One of these goes into each end of a stepper motor's stator, to keep the windings off the steel and hold their ends in shape. The same piece must serve both ends, so we need 4,000 a year for 2,000 motors.

Take the stack's end face and axis as datum. The stack is 23.5 mm long, within 0.2. It has eight poles 6 mm wide, one of them pointing straight up; the slots run from the pole shoes' backs at 19.3 mm out to flat yoke walls at 24.8 mm, with 1.8 mm mouths toward the rotor. Each pole gets 25 turns of wire, 0.72 mm over its enamel, at up to 48 V and 130 °C.

Beyond the stack there is room 6.5 mm high, from 18.6 mm off the axis out to eight flat walls at 25 mm, which lie parallel to the yoke's and meet in 2 mm radii. At one end a 0.8 mm circuit board must stand clear of the coils, located by two 1.6 mm holes at 9.5 mm either side and 22.9 mm up.

Glass-filled PA6 stands the winding's heat and stays stiff under wire tension, and moulding is the practical way to line eight slots with a thin wall.

Skirts 0.8 mm thick reach 11.65 mm into the slots. Two of them leave a 0.2 mm joint in mid-stack, which absorbs the stack's height tolerance. They have 0.05 mm of play to the steel and half a degree of draft; the inside narrows with the outside, so the wall stays even.

A 1 mm plate covers the stack's face. Above it a rim and inner guards stand 3.6 mm high, the height of five layers at 0.72 mm, and keep the wire from the frame and the rotor. The space between them takes five turns a layer.

Two posts rise 5.4 mm, 0.8 mm above the coil, with 1.4 mm pegs for the board. Pegs included, they are 6.2 mm high, so they also fit at the end that has no board.

The model, in CadQuery:

```python
"""Insulator. z = 0 lies on the stack; skirts line the slots up to their mouths, and rim and guards hold the coil ends."""

import math
import cadquery as cq

SHEET = 0.5
STATOR_SHEETS = 47
POLES = 8
STATOR_BORE = 35
POLE_W = 6
SHOE_BACK = 19.3
SLOT_MOUTH = 1.8
YOKE = 24.8  # half the width of the yoke's eight-sided inside
PLATE_T, SKIRT_T, SKIRT_PLAY = 1, 0.8, 0.05
SKIRT_JOINT, SKIRT_DRAFT = 0.2, 0.5  # the skirts line yoke, poles and shoes, and meet in mid-stack but for its tolerance
LINER = SKIRT_PLAY + SKIRT_T
RIM_IN, RIM_OUT = YOKE - LINER, YOKE - SKIRT_PLAY
GUARD_IN, GUARD_OUT = 19.1, SHOE_BACK + LINER  # lips that keep the coils off the rotor
WIRE_OVER_ENAMEL = 0.72
COIL_LAYERS = 5
COIL_T = COIL_LAYERS * WIRE_OVER_ENAMEL
POST_D, POST_H = 2.8, PLATE_T + COIL_T + 0.8  # the board stands clear of the coil, with no copper toward it
BOARD_T = 0.8
PEG_X, PEG_UP, PEG_D = 9.5, 22.9, 1.4
STACK_L = STATOR_SHEETS * SHEET
HALF = 180 / POLES  # angle from a pole to the middle of a slot


def polar(radius, angle):
    return radius * math.cos(math.radians(angle)), radius * math.sin(math.radians(angle))


def turned(point, angle):
    c, s = polar(1, angle)
    return point[0] * c - point[1] * s, point[0] * s + point[1] * c


PEGS = [(-PEG_X, PEG_UP), (PEG_X, PEG_UP)]


def corner(half_width):
    return polar(half_width / math.cos(math.pi / 8), HALF)


def octagon(half_width):
    return [turned(corner(half_width), 45 * k) for k in range(8)]


def across(side):
    """The same side of a slot, at the next pole."""
    return [turned((x, -y), 2 * HALF) for x, y in reversed(side)]


def mouth_edge(x):
    """Where the side of a slot's mouth is x away from the axis, along the pole."""
    c, s = polar(1, HALF)
    return turned(((x - s * SLOT_MOUTH / 2) / c, -SLOT_MOUTH / 2), HALF)


def around(points, z=0):
    """The outline, once for each pole."""
    outlines = cq.Workplane("XY", origin=(0, 0, z))
    for k in range(POLES):
        outlines = outlines.polyline([turned(p, 2 * HALF * k) for p in points]).close()
    return outlines


def winding_slots(inset=0):
    """The slots between the poles, drawn in by inset, with their mouths run into the bore."""
    back, flank, yoke = SHOE_BACK + inset, POLE_W / 2 + inset, YOKE - inset
    mouth = turned((STATOR_BORE / 2 - 1, -SLOT_MOUTH / 2), HALF)
    side = [mouth, mouth_edge(back), (back, flank), (yoke, flank)]
    return around([*side, corner(yoke), *across(side)])


SKIRT_H = (STACK_L - SKIRT_JOINT) / 2

# skirts, drawn upward and then mirrored; the slots narrow as the skirts do, so that the wall stays even
skirt_in, skirt_flank = SHOE_BACK + SKIRT_PLAY, POLE_W / 2 + SKIRT_PLAY
skirt_side = [(skirt_in, skirt_flank), (RIM_OUT, skirt_flank)]
skirts = (
    around([corner(skirt_in), *skirt_side, corner(RIM_OUT), *across(skirt_side)])
    .extrude(SKIRT_H, taper=SKIRT_DRAFT)
    .cut(winding_slots(LINER).extrude(SKIRT_H, taper=SKIRT_DRAFT))
)
ribs = (  # ribs under the posts
    cq.Workplane("XY").pushPoints(PEGS).circle(POST_D / 2).extrude(SKIRT_H, taper=-SKIRT_DRAFT)
)
skirts = skirts.union(ribs).mirror("XY")

plate = (
    cq.Workplane("XY")
    .polyline(octagon(RIM_OUT)).close()
    .polyline(octagon(GUARD_IN)).close()
    .extrude(PLATE_T)
    .cut(winding_slots(LINER).extrude(PLATE_T))
    .union(cq.Workplane("XY").pushPoints(PEGS).circle(POST_D / 2).extrude(PLATE_T))
)

# rim and guards
rim_lean = COIL_T * math.tan(math.radians(SKIRT_DRAFT))
rim_inside = (
    cq.Workplane("XY", origin=(0, 0, PLATE_T))
    .polyline(octagon(RIM_IN)).close()
    .workplane(offset=COIL_T)
    .polyline(octagon(RIM_IN + rim_lean)).close()
    .loft(ruled=True)
)
rim = (
    cq.Workplane("XY", origin=(0, 0, PLATE_T))
    .polyline(octagon(RIM_OUT)).close()
    .extrude(COIL_T, taper=SKIRT_DRAFT)
    .cut(rim_inside)
)
(in_x, in_y), (out_x, out_y) = mouth_edge(GUARD_IN), mouth_edge(GUARD_OUT)
guards = around(
    [(in_x, -in_y), (out_x, -out_y), (out_x, out_y), (in_x, in_y)], PLATE_T
).extrude(COIL_T, taper=SKIRT_DRAFT)

posts = (
    cq.Workplane("XY", origin=(0, 0, PLATE_T))
    .pushPoints(PEGS)
    .circle(POST_D / 2)
    .extrude(POST_H - PLATE_T, taper=2 * SKIRT_DRAFT)
)
pegs = (
    cq.Workplane("XY", origin=(0, 0, POST_H))
    .pushPoints(PEGS)
    .circle(PEG_D / 2)
    .extrude(BOARD_T)
)

result = (
    plate.union(skirts)
    .union(rim)
    .union(guards)
    .union(posts)
    .union(pegs)
    .edges(">Z")
    .chamfer(0.2)
)
```
